Eight small solenoid valves stand in a row on a moving manifold. They need a guard against fingers that still lets their heat out.

Heights are from the manifold's top face.

- Manifold: 44 mm wide, 84 long. Each long side has two M3 threads, 37 mm either side of the middle and 5 mm below the top.
- Valves: 24 mm high, within 20 mm of the centre line, up to 2 W each. Their wires need room above and leave at the rear end.
- One long side has eight 2.5 mm exhaust holes, centred 15 mm below the top, which must stay open.
- The head travels and lifts all day, so weight counts.
- Wiped with 70% ethanol when the lid is open.
- 200 a year.

A U of 1 mm sheet is light and covers the top and both long sides. The ends stay open: the wires leave there, and air can pass along the row. The price is that a finger can still touch the two end valves.

I cut it by laser from 5052, bend it twice at R1 inside and anodise it. Inside it is 44 mm wide, to fit over the manifold, and 33 mm high, which leaves 9 mm above the valves for wires.

The sides go on 10 mm below the manifold's top as a skirt. That is enough for four 3.8 mm screw holes, and it ends 3.75 mm above the exhaust holes.

Up to 16 W has to get out, so each side has three rows of 13 triangular vents, starting about 4 mm above the manifold. Triangles with 6.2 mm sides, pointing up and down in turn, open much of the sheet while the webs stay about 2 mm wide, twice the thickness. The laser cuts them in the flat blank, clear of the bends.

The part in CadQuery (millimetres):

```python
"""Head cover."""

import math

import cadquery as cq

MANIFOLD = (44, 84, 24)
COVER_SCREWS = (37, -5)
COVER_H = 34
COVER_SKIRT = 10
COVER_T = 1
SIDES = (-1, 1)

COVER_SEATS = [(t * COVER_SCREWS[0], COVER_SCREWS[1]) for t in SIDES]


def cover_pattern():
    """Triangular vents in each side of the head cover, along the row and up from the manifold."""
    vents = cq.Workplane("YZ")
    half = 3.6 * math.sqrt(3) / 2
    for row in range(3):
        for k in range(-6, 7):
            way = 1 if (k + row) % 2 else -1
            y, z = 5.5 * k, 7 + 7.5 * row - 0.9 * way
            vents = vents.polyline(
                [(y - half, z - 1.8 * way), (y + half, z - 1.8 * way), (y, z + 3.6 * way)]
            ).close()
    return vents


inside = (
    cq.Workplane("XY", origin=(0, 0, -COVER_SKIRT))
    .box(MANIFOLD[0], MANIFOLD[1], COVER_H - COVER_T + COVER_SKIRT, centered=(True, True, False))
    .edges("|Y and >Z")
    .fillet(COVER_T)
)

cover = (
    cq.Workplane("XY", origin=(0, 0, -COVER_SKIRT))
    .box(MANIFOLD[0] + 2 * COVER_T, MANIFOLD[1], COVER_H + COVER_SKIRT, centered=(True, True, False))
    .edges("|Y and >Z")
    .fillet(2 * COVER_T)
    .cut(inside)
    .cut(cover_pattern().extrude(MANIFOLD[0], both=True))
    .cut(cq.Workplane("YZ").pushPoints(COVER_SEATS).circle(1.9).extrude(MANIFOLD[0], both=True))
)

result = cover
```
